Close the front of a three-pole, 400 V breaker, 100,000 a year, keeping 12.5 mm creepage from live parts to the outside. From the panel's centre (x across, y to the line end, z outward, mm), the base is 107 x 165 with 3 mm walls, its rim at z 40 and screw holes at (±49.8, ±55.7) and (±17.5, ±71.5); panel screws at (±17.5, ±63) and M8 bolts, 35 apart at y ±72, need a driver, 12 mm crossbar journals at y -11, z 20 lie in open seats, and arc chutes end at z 56.8. The handle turns about y -2.5, z 28.5, its 21.4 wide skirt at radius 48, its 12.6 wide grip leaning from 24° to -4.1°, where the cover stops a 120 N push at radius 67.6; a shunt release must reach a trip finger at (46.2, -17.5) without exposing live parts.

Arc heat and 400 V behind a touchable face call for a thermoset, so the cover is compression moulded in glass polyester (BMC), with draft and no undercuts. A 1.7 mm lip reaches 5 mm down inside the base's walls and lengthens the leakage path. From the chutes' steel tabs round a 5 mm lip the path would be only an estimated 9 mm, 3.5 short of the 12.5 asked. So the lip along the side walls beside the chutes reaches 4 mm further down, 9 mm in all, which brings this path to about 9 + 4 = 13 mm.

Tongues reach down from the partitions and shut the crossbar's seats. Slots at both ends give a driver access to the panel screws and to four cover screws.

The handle's opening is 15.4 wide, narrower than the skirt, which runs 0.4 under a curved vault and closes it. The opening's lower end stops the grip with about 120 x 67.6 / 52 = 156 N.

Accessories lie in two pockets, 13.5 deep, with 2.5 mm floors. Only a 3.6 mm hole passes through each floor, so a shunt release is fitted without opening the live inside.

CAD program (build123d, mm):

```python
"""Main cover."""

from build123d import *

WIDTH, LENGTH, PITCH = 107, 165, 35
POLES, SIDES = (-PITCH, 0, PITCH), (-1, 1)
SEAM, FACE, FRONT, SURROUND = 40, 66, 75, 80.5  # tops of base, main cover, front cover and handle surround
DRAFT, PLAY = 0.5, 0.2
FIXING_Y, FIXING_D = 63, 4.5  # four M4 panel screws on 35 x 126
FIXINGS = [(i * PITCH / 2, j * FIXING_Y) for i in SIDES for j in SIDES]
TERMINAL_Y, WINDOW, RECESS_W, RECESS_DEPTH, WINDOW_R = 72, 17, 21, 4, 4
BAY_Y = TERMINAL_Y - RECESS_W / 2
SLOT_W, NOTCH_W, SCREW_SEAT = 9, 7, 56
NOTCH_X, NOTCH_Y, SLOT_SCREW_Y = 49.8, 55.7, 71.5
COVER_SCREWS = [(i * x, j * y) for x, y in ((NOTCH_X, NOTCH_Y), (PITCH / 2, SLOT_SCREW_Y)) for i in SIDES for j in SIDES]
FRONT_SCREW_X, FRONT_SCREW_Y = 44, 41.5
FRONT_SCREWS = [(i * FRONT_SCREW_X, j * FRONT_SCREW_Y) for i in SIDES for j in SIDES]
SURROUND_W, SURROUND_L, SURROUND_Y, MARK_X = 27, 54, 2, 10
GATE_W, GATE_L, GATE_Y = 15.4, 34.5, 7.5  # the opening that the handle swings in
BLANK_L, BLANK_Z, BLANK_T, BLANK_TONGUE = 22, 57.5, 3.3, 1.2
BUTTON_Y = -17.5
CEILING = 63
PARTITION = 2.7
WALL = 3
BOSS_TOP = 68.5
MIDDLE_W, CHAMBER_L, NECK_W, BAY_TOP = 33, 103.8, 23, 57.5
LIP_T, LIP_H, EXIT_WALL = 1.7, 5, 5  # the cover's lip inside the base's walls; the base's wall under a wire exit
POCKET_Y, POCKET_L, POCKET_FLOOR, POCKET_T = -2, 43, 52.5, 2.5  # accessory pockets
HOOD, HOOD_Y, HOOD_L, HOOD_T, GATE_SLOPE = 72.5, 4, 40.5, 1.7, 18
PILOT, CLEARANCE = 2.5, 3.2  # holes for 2.9 tapping screws in a thermoset
BLANK_X = WIDTH / 2 - PLAY - BLANK_T / 2
TERMINAL_W = 22
CHUTE_FRONT, CHUTE_BACK, CHUTE_TOP = 22.5, 49.6, 56.8
CHUTE_LIP_H = 9  # the lip beside the chutes
FIBRE_T = 1.5
END_PLATE_Y, END_PLATE_W, END_PLATE_TOP = 59.75, 27.2, 54.5
BAR = Vector(-11, 20)
FORK = Vector(-2.5, 28.5)
TRIP = Vector(-35, 46)
FORK_H = 41
KNEE_D = 3
JOURNAL_D = 12
TRIP_D = 6
KNEE_L = 22
FEET_Y = (-22.5, 12.5)
FEET_W = 7
FEET_X = 22.4
SKIRT_R = 48
SKIRT_W = 21.4
STEM_X = -46.2
STEM_D = 3.3


def hinged(pivot, angle=0, x=0):
    return Pos(x, pivot.X, pivot.Y) * Rot(angle, 0, 0)


CUT = Mode.SUBTRACT


def level(z):
    return Plane.XY.offset(z)


def pull(start, end, mode=Mode.ADD, taper=DRAFT):
    """Extrudes the last sketch from one height to another, narrowing by the draft as it goes."""
    prisms = extrude(amount=end - start, mode=Mode.PRIVATE).solids()
    lean = taper if end > start else -taper
    add([p.draft(p.faces() - p.faces().filter_by(Plane.XY), Plane.XY, lean).moved(Pos(Z=start)) for p in prisms], mode=mode)


def case_outline():
    with BuildSketch() as outline:
        Rectangle(WIDTH, LENGTH)
        with GridLocations(WIDTH + 1, LENGTH - 5.6, 2, 2):  # grooves along the corners
            Circle(2.1, mode=CUT)
        with GridLocations(WIDTH, LENGTH, 2, 2):
            Rectangle(1.4, 5.6, mode=CUT)
        with GridLocations(PITCH, LENGTH - 8, 2, 2):  # keyways for phase barriers
            Circle(2, mode=CUT)
        with GridLocations(PITCH, LENGTH, 2, 2):
            Rectangle(2.4, 8, mode=CUT)
    return outline.sketch


def chambers(inset, neck_end, middle_w=MIDDLE_W):
    """The three pole channels, this far inside the base's walls."""
    with BuildSketch() as plan:
        Rectangle(WIDTH - 2 * (WALL + inset), CHAMBER_L - 2 * inset)
        with GridLocations(PITCH, 0, 3, 1):
            Rectangle(NECK_W - 2 * inset, 2 * neck_end)
        with BuildSketch(mode=CUT):  # partitions, with bosses round the mechanism's feet
            Rectangle(MIDDLE_W + 2 * (PARTITION + inset), LENGTH)
            with Locations([(0, y) for y in FEET_Y]):
                Rectangle(2 * (FEET_X + 1.8 + inset), FEET_W + 3.6 + 2 * inset)
            Rectangle(middle_w, LENGTH, mode=CUT)
        with GridLocations(WIDTH, 0, 2, 1):
            Rectangle(2 * (EXIT_WALL + inset), BLANK_L + 2 * inset, mode=CUT)
        fillet(plan.vertices(), 0.8)
    return plan.sketch


def blank_outline(play):
    with BuildSketch() as outline:
        with Locations((0, BLANK_Z)):
            Trapezoid(BLANK_L + 2 * play, FACE - BLANK_Z, 89, rotation=180, align=(Align.CENTER, Align.MAX))
        fillet(outline.vertices().group_by(Axis.Y)[0], 2 + play)
    return outline.sketch


pocket_w, inset = (WIDTH - MIDDLE_W) / 2 - PARTITION - WALL, PLAY + LIP_T
pockets = [(i * ((WIDTH - pocket_w) / 2 - WALL), POCKET_Y) for i in SIDES]
with BuildPart() as cover:
    with BuildSketch():
        add(case_outline())
    pull(SEAM, FACE)
    with BuildSketch():  # hood over the fork
        with Locations((0, HOOD_Y)):
            RectangleRounded(MIDDLE_W + 4, HOOD_L + 4.5, 2)
    pull(FACE, HOOD, taper=1)
    with BuildSketch(Plane.YZ):  # and over the handle's skirt
        with Locations(FORK):
            Circle(SKIRT_R + 2.8)
        with Locations((0, FACE)):
            Rectangle(LENGTH, HOOD - FACE, align=(Align.CENTER, Align.MIN), mode=Mode.INTERSECT)
    extrude(amount=SURROUND_W / 2 - 0.4, both=True)
    with BuildSketch():  # handle surround
        with Locations((0, SURROUND_Y)):
            RectangleRounded(SURROUND_W + 0.3, SURROUND_L + 0.3, 2.2)
    pull(FACE, SURROUND)
    fillet(cover.faces().sort_by(Axis.Z)[-1].edges(), 1.2)
    with BuildSketch(level(SURROUND)):  # marks for on, tripped and off
        with Locations((MARK_X, 18.2)):
            Rectangle(0.7, 4)
        with Locations((MARK_X, 10)):
            Rectangle(3.2, 0.7)
        with Locations((MARK_X, -0.7)):
            Circle(1.7)
            Circle(1, mode=CUT)
    extrude(amount=-0.4, mode=CUT)
    with BuildSketch(Plane.XZ.offset(15.5)):  # the line that parts off the name pad
        with Locations((0, FRONT)):
            Rectangle(SURROUND_W + 2, 2 * (SURROUND - FRONT), align=(Align.CENTER, Align.MIN))
            RectangleRounded(SURROUND_W - 0.6, 2 * (SURROUND - FRONT - 0.4), 0.8, mode=CUT)
    extrude(amount=0.3, both=True, mode=CUT)
    with BuildSketch():  # the lip that overlaps the base's walls and partitions all round
        add(chambers(PLAY, END_PLATE_Y, MIDDLE_W - 2 * PLAY))
    pull(SEAM, SEAM - LIP_H)
    with BuildSketch():  # it reaches further down beside the chutes, for creepage from their steel tabs
        with Locations([(i * (WIDTH / 2 - WALL - PLAY - LIP_T / 2), (CHUTE_FRONT + CHUTE_BACK) / 2) for i in SIDES]):
            Rectangle(LIP_T, CHUTE_BACK - CHUTE_FRONT)
    pull(SEAM, SEAM - CHUTE_LIP_H)
    with BuildSketch():  # pole channels
        add(chambers(inset, END_PLATE_Y))
    pull(SEAM - LIP_H, CEILING, CUT)
    with BuildSketch():
        with Locations((0, HOOD_Y)):
            Rectangle(MIDDLE_W - 0.6, HOOD_L)
    pull(CEILING, HOOD - HOOD_T, CUT, 1)
    with BuildPart(mode=CUT):  # the vault that the skirt runs under
        with BuildSketch():
            Rectangle(SKIRT_W + 0.9, LENGTH)
        pull(CEILING, SURROUND)
        with Locations(hinged(FORK)):
            Cylinder(SKIRT_R + 0.4, WIDTH, rotation=(0, 90, 0), mode=Mode.INTERSECT)
    with BuildPart(mode=CUT):  # room for the ends of the springs' pin
        with BuildSketch():
            with Locations((0, HOOD_Y)):
                Rectangle(KNEE_L + 2.2, HOOD_L - 1)
        pull(CEILING, SURROUND)
        with Locations(hinged(FORK)):
            Cylinder(FORK_H + KNEE_D + 0.8, WIDTH, rotation=(0, 90, 0), mode=Mode.INTERSECT)
    with BuildPart(mode=CUT):  # the handle's opening; its upper end slopes with the grip
        with BuildSketch():
            with Locations((0, GATE_Y)):
                RectangleRounded(GATE_W, GATE_L + 0.2, 2)
        pull(SURROUND, FACE)
        split(bisect_by=Plane(Pos(0, GATE_Y + GATE_L / 2 + 0.2, SURROUND) * Rot(90 - GATE_SLOPE, 0, 0)))
    with BuildSketch():  # pads that hold the chutes down and take the front screws
        with Locations([(x + i * 11, FRONT_SCREW_Y) for x in POLES for i in SIDES],
                       [(i * (PITCH + 11), -FRONT_SCREW_Y) for i in SIDES]):
            Rectangle(11, 8)
    pull(CEILING, CHUTE_TOP + PLAY, taper=1)
    with BuildSketch():  # accessory pockets
        with Locations(pockets):
            Rectangle(pocket_w + 1, POCKET_L + 5)
    pull(CEILING, POCKET_FLOOR - POCKET_T)
    with BuildSketch():
        with Locations(pockets):
            RectangleRounded(pocket_w, POCKET_L, 1.5)
    pull(FACE, POCKET_FLOOR, CUT)
    with BuildSketch():  # thicker walls at the wire exits
        with GridLocations(WIDTH - 7, 0, 2, 1):
            Rectangle(3.2, BLANK_L + 4)
    pull(POCKET_FLOOR, FACE)
    with BuildSketch():  # wire exits, and the seats of their blanks
        with GridLocations(WIDTH, 0, 2, 1):
            Rectangle(2 * BLANK_T, BLANK_L - 4)
    pull(BLANK_Z, SEAM, CUT)
    with BuildSketch(Plane.YZ.offset(-WIDTH / 2), Plane.YZ.offset(WIDTH / 2)):
        add(blank_outline(PLAY / 2))
    extrude(amount=6, both=True, mode=CUT)
    with BuildSketch():
        with GridLocations(2 * BLANK_X, 0, 2, 1):
            Rectangle(BLANK_TONGUE + 0.3, BLANK_L + 2.4)
    pull(FACE, BLANK_Z + 2, CUT)
    with BuildPart(mode=CUT) as grooves:  # grooves beside the wire exits
        with BuildSketch():
            with GridLocations(WIDTH, 44, 2, 2):
                Rectangle(2.2, 4.2)
        pull(FACE, FACE - 20)
        fillet(grooves.edges().filter_by(Axis.X).group_by(Axis.Z)[0], 1.8)
    with BuildSketch():  # terminal bays, recesses and windows
        with GridLocations(PITCH, LENGTH, 3, 2):
            Rectangle(TERMINAL_W, LENGTH - 2 * BAY_Y)
    pull(SEAM, BAY_TOP, CUT)
    with BuildSketch():  # grooves for the vent and end plates, open to the bays
        with GridLocations(PITCH, 2 * END_PLATE_Y, 3, 2):
            Rectangle(END_PLATE_W + 0.6, FIBRE_T + 0.5)
        with GridLocations(PITCH, LENGTH, 3, 2):
            Rectangle(TERMINAL_W, LENGTH - 2 * END_PLATE_Y)
    pull(SEAM - LIP_H, END_PLATE_TOP + PLAY, CUT)
    with BuildPart(mode=CUT) as recesses:
        with BuildSketch():
            with GridLocations(PITCH, LENGTH, 3, 2):
                RectangleRounded(RECESS_W, LENGTH - 2 * BAY_Y, WINDOW_R + 1)
        pull(FACE, FACE - RECESS_DEPTH, taper=2)
        fillet(recesses.edges().group_by(Axis.Z)[0], 1)
    with BuildSketch():
        with GridLocations(PITCH, 2 * TERMINAL_Y, 3, 2):
            RectangleRounded(WINDOW, WINDOW, WINDOW_R)
    pull(FACE - RECESS_DEPTH, BAY_TOP, CUT, 1)
    with BuildSketch():  # slots between the poles, notches for the side screws
        with GridLocations(PITCH, LENGTH, 2, 2):
            SlotCenterToCenter(LENGTH - 2 * FIXING_Y, SLOT_W, rotation=90)
        with GridLocations(WIDTH, 2 * NOTCH_Y, 2, 2):
            SlotCenterToCenter(WIDTH - 2 * NOTCH_X, NOTCH_W)
    pull(FACE, SCREW_SEAT, CUT)
    with BuildSketch():  # tongues that shut the crossbar seats
        with GridLocations(MIDDLE_W + PARTITION + inset, 0, 2, 1), Locations((0, BAR.X)):
            Rectangle(PARTITION + inset, JOURNAL_D + 0.3)
    pull(SEAM, BAR.Y + 3.6)
    with BuildSketch(Plane.YZ):  # room for crossbar and trip bar
        with Locations(BAR + Vector(0, 0.1)):
            Circle(JOURNAL_D / 2 + 0.1)
        with Locations(TRIP):
            Circle(TRIP_D / 2 + 0.3)
            Trapezoid(TRIP_D + 0.9, TRIP.Y - SEAM + LIP_H, 89.2, align=(Align.CENTER, Align.MAX))
    extrude(amount=FEET_X + 3, both=True, mode=CUT)
    with BuildSketch():
        with Locations(COVER_SCREWS):
            Circle(CLEARANCE / 2 + 0.1)
        with Locations(FIXINGS):
            Circle(FIXING_D / 2 + 0.15)
    pull(SCREW_SEAT, SEAM, CUT)
    with BuildSketch():  # bosses for the front screws
        with Locations(FRONT_SCREWS):
            Circle(3.5)
    pull(FACE, BOSS_TOP)
    with Locations(level(BOSS_TOP)), Locations(FRONT_SCREWS):
        Hole(PILOT / 2, 9.7)
    with Locations(level(FACE)), GridLocations(100, 141, 2, 2):  # holes for terminal shrouds
        Hole(1.5, 8)
    with Locations([(i * STEM_X, BUTTON_Y, POCKET_FLOOR) for i in SIDES]):  # for the test button and for a shunt release
        Hole(STEM_D / 2 + 0.15, POCKET_T)

result = cover.part
```
